At the back of a mobile robot's base, one panel gathers the charging contacts, main switch and charger socket. It closes an opening in the painted plastic cover.

Datum: the cover's outside at the opening's centre; x to the right seen from outside.

- Opening: 130 x 36 mm, corners 8 mm. The cover is 3 mm thick, leans 8.5° inward towards the top, and curves at a radius of about 310 mm in plan.
- Two contacts, 24 mm across and 11 mm high, with M4 studs, at x = ±46. Their middles must stand proud of the cover to meet the dock's pins.
- Snap-in rocker switch at x = 16: cut-out 19.2 x 13 mm, rim 21 x 15 mm.
- Charger socket with M12 thread and nut at x = -16.
- The dock presses with 16 N in all; beyond that the cover yields.
- Visible part, indoors, 200 a year.

The outside has to follow a leaning, curved cover while the fittings want a flat wall. At 200 a year, sintered PA12, sanded and painted, gives both in one piece without a tool.

The plug is 0.3 mm smaller than the opening all round and flush with the cover. Behind it a flange reaches 5 mm past the opening and is bonded to the cover's inside with a 0.15 mm glue line. The dock's push therefore presses the flange away from the cover, and the 16 N are shared along its whole edge.

The flat wall is 2.5 mm thick and sunk 11.7 mm behind the datum. The 11 mm contacts then end 0.7 mm behind the datum. At x = 46 the cover has curved back by 3.4 mm, so their middles stand 2.7 mm proud. The recess, 124 x 30 mm, leaves 3 mm or more around each contact and shelters switch and socket from knocks.

The model, in build123d:

```python
"""Port panel. The origin lies on the floor under the robot's middle, z up; the outside faces -y, and the brief's datum lies at (0, -239.75, 131)."""

import functools
import math
from build123d import *

WALL = 3  # formed shells
BOND = 0.15  # glue line
PAST = 15
BASE_R, BASE_SEAM_Z, BASE_TOP_R, BASE_TOP_Z, BASE_EDGE_R = 250, 62, 235, 163, 5
BASE_SIDE_R, BASE_CORNER_R = 320, 210  # the plan is a little fuller than a circle
PORT_W, PORT_H, PORT_R, PORT_Z = 130, 36, 8, 131  # dock contacts, switch and socket at the back
CLEAR = {3: 3.4, 4: 4.5, 5: 5.5, 6: 6.6}  # clearance holes
CONTACT_X, SWITCH_X, SOCKET_X, PORT_FACE, PORT_T = 46, 16, -16, 228, 2.5


def rounded(w, h, r, x=0, y=0):
    """A rounded rectangle, slot or circle."""
    with BuildSketch() as outline:
        with Locations((x, y)):
            if 2 * r < min(w, h):
                RectangleRounded(w, h, r)
            elif w == h:
                Circle(w / 2)
            else:
                SlotOverall(max(w, h), min(w, h), rotation=90 * (h > w))
    return outline.sketch


COVER_FORM = (BASE_TOP_Z, BASE_TOP_R, BASE_EDGE_R)


def base_plan(grow):
    """The base from above, so much larger than at its seam."""
    with BuildSketch() as plan:
        Rectangle(3 * BASE_R, 3 * BASE_R)
        for side in PolarLocations(BASE_SIDE_R - BASE_R, 4).local_locations:
            with Locations(side):
                Circle(BASE_SIDE_R + grow, mode=Mode.INTERSECT)
        fillet(plan.vertices(), BASE_CORNER_R + grow)
    return plan.sketch


def base_slope(floor_z, floor_r, _):
    return (BASE_R - floor_r) / abs(BASE_SEAM_Z - floor_z)


@functools.cache
def tub(floor_z, floor_r, edge_r, under, past):
    """Base cover as a solid, so far under its skin and so far past the seam at its lower edge."""
    way, slope = math.copysign(1, BASE_SEAM_Z - floor_z), base_slope(floor_z, floor_r, edge_r)
    with BuildPart() as solid:
        with BuildSketch(Plane.XY.offset(BASE_SEAM_Z + way * past)):
            add(base_plan(slope * past - under * math.hypot(1, slope)))
        extrude(amount=-way * (abs(BASE_SEAM_Z - floor_z) + past - under))
        draft(solid.faces().filter_by(GeomType.CYLINDER), Plane((0, 0, BASE_SEAM_Z + way * past), z_dir=(0, 0, -way)), math.degrees(math.atan(slope)))
        fillet(solid.edges().group_by(Axis.Z)[0 if way > 0 else -1], edge_r - under)
    return solid.part


def cover_plug(w, h, r, z, back):
    """A plug for an opening in the base cover's wall, flush outside, with a flange behind."""
    with BuildPart() as plug:
        for grow, under in ((-0.3, 0), (5, WALL + BOND)):
            with BuildPart():
                with BuildSketch(Plane.XZ.offset(back)):
                    add(rounded(w + 2 * grow, h + 2 * grow, r + grow, 0, z))
                extrude(amount=30)
                add(tub(*COVER_FORM, under, PAST), mode=Mode.INTERSECT)
    return plug.part


with BuildPart() as panel:
    add(cover_plug(PORT_W, PORT_H, PORT_R, PORT_Z, PORT_FACE - 6))
    with BuildSketch(Plane.XZ.offset(PORT_FACE), Plane.XZ.offset(PORT_FACE - PORT_T - 30)):
        add(rounded(PORT_W - 6, PORT_H - 6, 5, 0, PORT_Z))
    extrude(amount=30, mode=Mode.SUBTRACT)
    with BuildSketch(Plane.XZ):
        with Locations((CONTACT_X, PORT_Z), (-CONTACT_X, PORT_Z)):
            Circle(CLEAR[4] / 2)
        with Locations((SWITCH_X, PORT_Z)):
            Rectangle(19.2, 13)  # rocker switch 21 x 15
        with Locations((SOCKET_X, PORT_Z)):
            Circle(6.1)  # M12 barrel socket
    extrude(amount=BASE_R, mode=Mode.SUBTRACT)

result = panel.part
```
